The elevon is the moving rear edge of a small delta's right wing. Rental customers break it, so it must come off once its hinge wire is pulled.

- Datum: hinge axis at station 564 on the chord plane; offsets from the centreline.
- Hinge wire: 1.5 mm, straight through the elevon, pushed in from the tip, where its outer end is bent to pull it by.
- End faces beside it: a boss at offset 117.8 and the wing tip at 315.
- The wing's cove ahead has a radius of 7.0 mm at the inner end and 4.7 mm at the outer.
- Two wing lugs hold the wire at offsets 148 and 235. Each reaches 2.2 mm behind the wire, is about 3 mm wide there and widens forward at 45° per side. The arm that ties it to the cove is 2.4 mm high.
- Trailing edge: 56 mm behind the hinge at the inner end, 39 mm at the outer.
- A control horn, 2.4 mm thick, is glued in at offset 163.6, from 5 to 16 mm behind the hinge and down to 2 mm below the chord plane.
- Travel ±28°; torque at a stalled servo up to 0.34 N m.
- Light; 100 a year.

Free turning with little play, at low mass, is the task. The shell is foaming PLA with 0.55 mm skins, printed on its inner end so that the hinge bore stands upright and comes out round.

Only the two ends are bearings, each 8 mm long and drilled to 1.55 mm for the 1.5 mm wire. Between them the bore is 1.8 mm, so the wire slides through easily, with a funnel after each lug's pocket to catch it.

The nose is round about the hinge and leaves 0.5 mm to the cove at every angle. The body spans offsets 118 to 314, and a 4 mm boss extends it to 314.8. That leaves 0.2 mm at each end, and only the small bosses can rub.

The horn's socket sits in a solid block, because up to 0.34 N m enters there and shouldn't hang on the skin alone. A web behind the hinge closes the rear skins into a tube, which carries the torque along the span. The hollow behind the web closes outboard in a pitched roof, which needs no support. The nose's hollow closes flat at offset 304, but the gap there between the hinge tube and the skin is only 2.3 mm, which the printer bridges.

CAD program (CadQuery, mm):

```python
"""Right elevon, in the aircraft's axes.

The origin is the aircraft's nose: x is the offset to the right, y = -station (the distance behind the nose),
and z is the height above the chord plane. The hinge axis lies at y = -564, z = 0.
"""

import math
import cadquery as cq

SKIN = 0.55  # skins and webs
PLATE = 1.0  # end walls, and the wall behind the horn's socket
GLUE = 0.1  # bond line in sockets
LEAD_IN = 0.4  # chamfer at the hinge bore's outer mouth
FAR = 70  # above and below everything
BODY_ROWS = [(0, 3, 2, 66, 0), (40, 32, 19, 66, 0), (100, 51, 29.5, 66, 0), (160, 63.5, 36, 65, 100), (220, 71.5, 40.5, 63, 310),
             (280, 75, 43, 62, 640), (350, 77, 44, 62, 860), (420, 75, 42, 64, 900), (520, 67, 34, 75, 650), (630, 54, 19, 95, 210)]
HALF_SPAN, TIP_LEADING, TIP_TRAILING = 340, 519.5, 601
LEADING_SWEEP, TRAILING_SWEEP = 43, 4.8
THICKNESS, BLUNT = 0.10, 1.2  # NACA 0010 with a blunt trailing edge
ROOT = 116
TIP_JOINT = 315
SPAR, REAR_SPAR = 430, 546  # stations
PIN_LENGTH = 18
PIN_BOSS = 5
HINGE = 564
ELEVON_IN, ELEVON_OUT = 118, 314
HINGE_WIRE, HINGE_BORE, PIVOT_PLAY = 1.5, 1.8, 0.05  # music wire; its printed guide; play of each drilled pivot from servo to hinge
HINGE_SEAT, HINGE_SEAT_LONG = HINGE_WIRE + PIVOT_PLAY, 8  # drilled bearings in the tail, the tip and both ends of the elevon
THRUST_BOSS, END_PLAY = 4, 0.2  # a boss at each end locates the elevon along the span
HINGE_LUGS, LUG_WIDE, LUG_EYE, HINGE_FUNNEL = (148, 235), 3, 2.3, 3.4  # the lugs steady the pin; a funnel leads it into each hidden bore
HORN_OFFSET, HORN_THICK, HORN_FRONT, HORN_BACK = 163.6, 2.4, 569, 580
HORN_FOOT = -2


def leading_edge(x):
    return TIP_LEADING - (HALF_SPAN - abs(x)) * math.tan(math.radians(LEADING_SWEEP))


def trailing_edge(x):
    return TIP_TRAILING + (HALF_SPAN - abs(x)) * math.tan(math.radians(TRAILING_SWEEP))


def airfoil(u, thick):
    """Half the thickness of a NACA four-digit section at the share u of its chord."""
    return 5 * thick * (0.2969 * math.sqrt(u) - 0.126 * u - 0.3516 * u**2 + 0.2843 * u**3 - 0.1036 * u**4) + u * BLUNT / 2


# Fair curves through the rows. Widths and heights are faired as squares, which rounds the nose.
body_curves = [cq.Edge.makeSpline([cq.Vector(*p) for p in points], parameters=[row[0] for row in BODY_ROWS])
               for points in ([(s, w * w, c * c) for s, w, c, _, _ in BODY_ROWS], [(s, b / 100, f) for s, _, _, b, f in BODY_ROWS])]


def height_squared(x, s, side=1):
    """The square of the upper (1) or lower (-1) skin's height; negative outside the outline."""
    (_, wide, crown), (_, belly, fairing) = (edge.positionAt(s, mode="parameter").toTuple() for edge in body_curves)
    chord = trailing_edge(x) - leading_edge(x)
    u = (s - leading_edge(x)) / chord
    wing = airfoil(u, THICKNESS * chord) ** 2 if u > 0 else 1.1019 * (THICKNESS * chord) ** 2 * u
    body = crown * (wide - x * x) / (wide + x * x)
    fillet_in = max(fairing - abs(wing - body), 0) ** 3 / (6 * max(fairing, 1) ** 2)
    flatten = 1 - (1 - belly) * max(1 - (x / ROOT) ** 2, 0) ** 2 if side < 0 else 1
    return (max(wing, body) + fillet_in) * flatten**2


def height(x, s, side=1):
    return side * math.sqrt(max(height_squared(x, s, side), 0))


def normal(x, s, side=1, step=0.01):
    return cq.Vector(height_squared(x - step, s, side) - height_squared(x + step, s, side),
                     height_squared(x, s + step, side) - height_squared(x, s - step, side), 4 * step * height(x, s, side)).normalized()


def on_skin(x, s):
    """The plane that touches the upper skin; its y points forward."""
    out = normal(x, s)
    return cq.Plane(origin=cq.Vector(x, -s, height(x, s)), xDir=cq.Vector(0, 1, 0).cross(out), normal=out)


def steps(first, last, count):
    return [first + (last - first) * k / count for k in range(count + 1)]


def curve(points):
    return cq.Edge.makeSpline(points, parameters=list(range(len(points))))


def across(s):
    """The section at a station: x to the right, y up, extruding aft."""
    return cq.Workplane("XZ", origin=(0, -s, 0))


def in_plan(points):
    return [(x, -s) for x, s in points]


def block(x0, x1, s0, s1, z0=-FAR, z1=FAR):
    return cq.Workplane("XY", origin=(x0, -s1, z0)).box(x1 - x0, s1 - s0, z1 - z0, centered=False)


def spanwise(d, x0, x1, s):
    """A round bar along the span."""
    return cq.Workplane("YZ", origin=(x0, -s, 0)).circle(d / 2).extrude(x1 - x0)


def pin_boss(x, way):
    """A boss round the hinge bore, on one side (way) of a plane across it. It runs out in a cone, which prints without support."""
    return (
        cq.Workplane("XY", origin=(x, -HINGE, 0))
        .polyline([(0, 0), (0, PIN_BOSS / 2), (way * (PIN_LENGTH / 2 + 1), PIN_BOSS / 2),
                   (way * (PIN_LENGTH / 2 + 4), 0.15), (way * (PIN_LENGTH / 2 + 4), 0)])
        .close()
        .revolve(360, (0, 0, 0), (1, 0, 0))
    )


def hinge_bore(*rows):
    """A bore along the hinge through rows of offset and diameter."""
    return (
        across(HINGE)
        .polyline([(rows[0][0], 0), (rows[-1][0], 0), *((x, d / 2) for x, d in rows[::-1])])
        .close()
        .revolve(360, (0, 0, 0), (1, 0, 0))
    )


def nose_radius(x):
    """The elevon's round nose is a cone about the hinge."""
    inner, outer = height(ELEVON_IN, HINGE), height(ELEVON_OUT, HINGE)
    return inner + (outer - inner) * (x - ELEVON_IN) / (ELEVON_OUT - ELEVON_IN)


def roofed(x0, x1):
    """A stretch of the span that ends outboard in a pitched roof, for rooms that close in the print."""
    return (
        across(SPAR)
        .polyline([(x0, -10), (x1 - 10, -10), (x1, 0), (x1 - 10, 10), (x0, 10)])
        .close()
        .extrude(HALF_SPAN)
    )


def lug_wedge(x, half_high, grow=0):
    """A hinge lug from above: it widens toward the wing, so that it prints without support"""
    narrow, back, length = LUG_WIDE / 2 + 3 * grow, HINGE + LUG_EYE + grow, 10.5
    return (
        cq.Workplane("XY")
        .polyline(in_plan([(x - narrow, back), (x + narrow, back), (x + narrow + length, back - length), (x - narrow - length, back - length)]))
        .close()
        .extrude(half_high, both=True)
    )


def elevon_loft(x0, x1, depth):
    sections = []
    for x in (x0, x1):
        upper = [cq.Vector(x, -s, height(x, s) - depth) for s in steps(HINGE, trailing_edge(x) - 6 * depth, 3)]
        lower = [cq.Vector(x, p.y, -p.z) for p in upper]
        nose = cq.Edge.makeThreePointArc(lower[0], cq.Vector(x, upper[0].z - HINGE, 0), upper[0])
        sections.append(cq.Wire.assembleEdges([curve(upper), cq.Edge.makeLine(upper[-1], lower[-1]), curve(lower[::-1]), nose]))
    return cq.Workplane(obj=cq.Solid.makeLoft(sections, True))


def make_right_elevon():
    web, middle, boss_end = HINGE + LUG_EYE + 0.8, (HORN_FRONT + HORN_BACK) / 2, TIP_JOINT - END_PLAY
    inner, outer = ELEVON_IN + HINGE_SEAT_LONG, boss_end - HINGE_SEAT_LONG

    # round the spar, the pin's tube with its bosses and the horn's block
    horn_block = (
        cq.Workplane("XY")
        .polyline(in_plan([(HORN_OFFSET - 20, web), (HORN_OFFSET + HORN_THICK, web), (HORN_OFFSET + HORN_THICK, HORN_BACK + PLATE),
                           (HORN_OFFSET - HORN_THICK, HORN_BACK + PLATE)]))
        .close()
        .extrude(FAR, both=True)
    )
    rooms = (
        roofed(ELEVON_IN + PLATE, ELEVON_OUT - PLATE)
        .cut(block(ELEVON_OUT - HINGE_SEAT_LONG - 2, ELEVON_OUT, REAR_SPAR, web + SKIN / 2))  # the nose is solid round the outer bearing
        .cut(horn_block)
        .intersect(elevon_loft(ELEVON_IN, ELEVON_OUT, SKIN))
        .cut(spanwise(HINGE_BORE + 2 * SKIN, ROOT, ROOT + HALF_SPAN, HINGE))
        .cut(block(ROOT, ROOT + HALF_SPAN, web, web + SKIN))
        .cut(block(ROOT, ROOT + HALF_SPAN, HINGE + SKIN, web + SKIN, -SKIN, SKIN))
        .cut(pin_boss(ELEVON_IN, 1))
    )
    for x in HINGE_LUGS:
        rooms = rooms.cut(pin_boss(x, -1))

    bore = hinge_bore((ELEVON_IN, HINGE_SEAT), (inner, HINGE_SEAT), (inner + 1, HINGE_BORE),
                      *(row for x in HINGE_LUGS for row in ((x - 8, HINGE_BORE), (x - 3.5, HINGE_FUNNEL), (x, HINGE_BORE))),
                      (outer - 1, HINGE_BORE), (outer, HINGE_SEAT), (boss_end - LEAD_IN, HINGE_SEAT), (boss_end, HINGE_SEAT + 2 * LEAD_IN))

    # fairing round the horn's foot
    fairing = (
        cq.Workplane(on_skin(HORN_OFFSET, middle))
        .workplane(offset=-0.35)
        .slot2D(2 * 8.3, 2 * 4, 90)
        .workplane(offset=0.35 + 1.2)
        .slot2D(2 * 6.6, 2 * 2, 90)
        .loft()
    )

    elevon = (
        elevon_loft(ELEVON_IN, ELEVON_OUT, 0)
        .union(spanwise(THRUST_BOSS, ELEVON_OUT, boss_end, HINGE))
        .union(fairing)
        .cut(rooms)
    )
    for x in HINGE_LUGS:
        elevon = elevon.cut(lug_wedge(x, 0.72 * nose_radius(x), 0.4))
    half = HORN_THICK / 2 + GLUE
    return (
        elevon
        .cut(bore)
        .cut(spanwise(4, ROOT, ELEVON_IN + 2, HORN_BACK))
        .cut(block(HORN_OFFSET - half, HORN_OFFSET + half, HORN_FRONT - GLUE, HORN_BACK + GLUE, HORN_FOOT))
    )


result = make_right_elevon()
```
